A small quadcopter needs a shelf above its flight controller for a radio receiver and a satellite aerial.

- It rests on four hexagonal posts, 5 mm across flats, tapped M3. Seen from the shelf's centre they stand at x ±12.5 and y ±48 mm.
- Button screws with 5.7 mm heads hold it from above.
- The equipment weighs 100 g together and sees 3 g on landing, so about 3 N.
- Equipment is held with straps up to 25 mm wide or with cable ties, and buyers arrange it as they like.
- Keep it light, since it is the highest part of the aircraft.
- Quantity: 1,000 a year.

With 3 N in the middle of a 96 mm span, the bending moment is only 72 N mm. A 1.5 mm sheet 63 mm wide sees about 3 MPa, so phenolic laminate is ample. It is routed flat, with no bends or inserts.

The deck measures 63 × 112 mm and runs 8 mm past the posts at each end. One 3.2 mm slot at each end takes both screws of a pair, and the 5.7 mm heads bear 1.25 mm on each side of it.

Four slots, 29 × 2.8 mm, lie along the sides for straps up to 25 mm wide. They leave 4.1 mm of sheet to the edge. Four 2.5 mm holes near the posts take thin ties. Two star-shaped openings, each about 26 × 21 mm, remove weight where the bending is below its peak. Their inside corners need a 1.5 mm cutter.

The model, in CadQuery:

```python
"""Top deck."""

import cadquery as cq

CORNERS = [(1, 1), (-1, 1), (-1, -1), (1, -1)]
M3_CLEAR = 3.2
PLATE_T = 1.5
STRAP_SLOT_AT = 48
POST_X = 12.5
DECK_OUTLINE = [(31.5, 12, 1), (30, 14, 1.2), (30, 42, 1.2), (31.5, 44, 1), (31.5, 56, 5), (10, 56, 1), (7.5, 53.5, 1.2)]
DECK_SLOT_X, DECK_SLOT_Y, DECK_SLOT = 24.5, 27.5, (29, 2.8)
DECK_HOLE_X, DECK_HOLE_D = 23, 2.5
STAR_Y, STAR_OUTLINE = 27, [(11.3, 0, 3), (13.6, 11.9, 0.8), (6, 4.6, 0.5), (0, 9.4, 0.8)]


def mirrored(points):
    """A whole outline from its first quarter."""
    points = points + [(-p[0], *p[1:]) for p in reversed(points) if p[0]]
    return points + [(p[0], -p[1], *p[2:]) for p in reversed(points) if p[1]]


def outline(points):
    """A plate whose corners are rounded by their third number."""
    plate = cq.Workplane("XY").polyline([p[:2] for p in points]).close().extrude(PLATE_T)
    for x, y, radius in points:
        corner = cq.selectors.NearestToPointSelector((x, y, PLATE_T / 2))
        plate = plate.edges("|Z").edges(corner).fillet(radius)
    return plate


def four(x, y):
    return [(i * x, j * y) for i, j in CORNERS]


star = outline(mirrored(STAR_OUTLINE))

deck = (
    outline(mirrored(DECK_OUTLINE))
    .cut(star.translate((0, STAR_Y, 0)))
    .cut(star.translate((0, -STAR_Y, 0)))
    .faces(">Z")
    .workplane(origin=(0, 0, PLATE_T))
    .pushPoints([(0, STRAP_SLOT_AT), (0, -STRAP_SLOT_AT)])
    .slot2D(2 * POST_X + M3_CLEAR, M3_CLEAR)
    .cutThruAll()
    .pushPoints(four(DECK_SLOT_X, DECK_SLOT_Y))
    .slot2D(*DECK_SLOT, angle=90)
    .cutThruAll()
    .pushPoints(four(DECK_HOLE_X, STRAP_SLOT_AT))
    .hole(DECK_HOLE_D)
)

result = deck
```
